This is the moving closure of a regulator's main valve. Supply air surrounds it, at up to 16 bar, and swings in supply must hardly move it.

Datum: the shoulder of the valve stem, which rests on this part's top.
- Stem: a knurled pin of 3.03 mm diameter and 3.5 mm length, pressed in.
- Seat: throat 12 mm, land out to 13.3 mm, level with the datum when shut. It bites 0.1 mm into rubber bonded to this part.
- Below: a plastic cup, 12 mm bore. With the valve open its mouth is 4 mm and its floor 14 mm below the datum.
- Outlet pressure reaches the cup through the stem. An O-ring, 9.3 x 1.5, seals it.
- Spring: 6.5 mm outside, upper end 3.5 mm below the datum, 20 to 32 N.
- Stroke 3 mm. Air passes round this part inside a 20.3 mm bore and needs 100 mm².
- 20,000 a year.

To ignore the supply, the sealed area below must match the throat. The part is therefore a disc with a piston that slides in the 12 mm cup, with outlet pressure at both ends.

Disc, piston and pin hole must share one axis, or the rubber meets the seat unevenly. I turn them in one chucking from C360 brass bar.

The disc is 16 mm across. It backs the rubber well beyond the 13.3 mm land and leaves 123 mm² for air in the 20.3 mm bore. A 9 mm boss, 0.9 mm high, locates the rubber ring and gives the stem's shoulder metal to bear on.

The piston is 11.9 mm and ends 12 mm below the datum, clear of the cup's floor by 2 mm when open. Its groove has a 9.35 mm root, which squeezes the O-ring by 12%, enough to seal with modest drag. The 7 mm bore inside holds the spring and leaves 1.2 mm of wall at the groove.

CAD program (FreeCAD, mm):

```python
"""Poppet."""

import FreeCAD as App
import Part
from FreeCAD import Vector

STEM_PIN_D = 3
POPPET_D, POPPET_T, POPPET_L, PISTON_D, PISTON_BORE = 16, 3.5, 12, 11.9, 7
SEAL_BORE = 9
SEAL_STEP = 0.9
PISTON_GROOVE_Z, GROOVE_W = -10.7, 2
PISTON_ROOT = 9.35


def section(*corners):
    """Half section in the XZ plane, from corners (r, z)."""
    points = [Vector(r, 0, z) for r, z in corners]
    return Part.Face(Part.makePolygon(points + points[:1]))


r, root = PISTON_D / 2, PISTON_ROOT / 2
poppet = section(
    (STEM_PIN_D / 2, 0), (SEAL_BORE / 2, 0), (SEAL_BORE / 2, -SEAL_STEP), (POPPET_D / 2, -SEAL_STEP),
    (POPPET_D / 2, -POPPET_T), (r, -POPPET_T), (r, PISTON_GROOVE_Z + GROOVE_W), (root, PISTON_GROOVE_Z + GROOVE_W),
    (root, PISTON_GROOVE_Z), (r, PISTON_GROOVE_Z), (r, 0.3 - POPPET_L), (r - 0.3, -POPPET_L),
    (PISTON_BORE / 2, -POPPET_L), (PISTON_BORE / 2, -POPPET_T), (STEM_PIN_D / 2, -POPPET_T),
).revolve(Vector(0, 0, 0), Vector(0, 0, 1), 360)

result = poppet
Part.show(result)
```
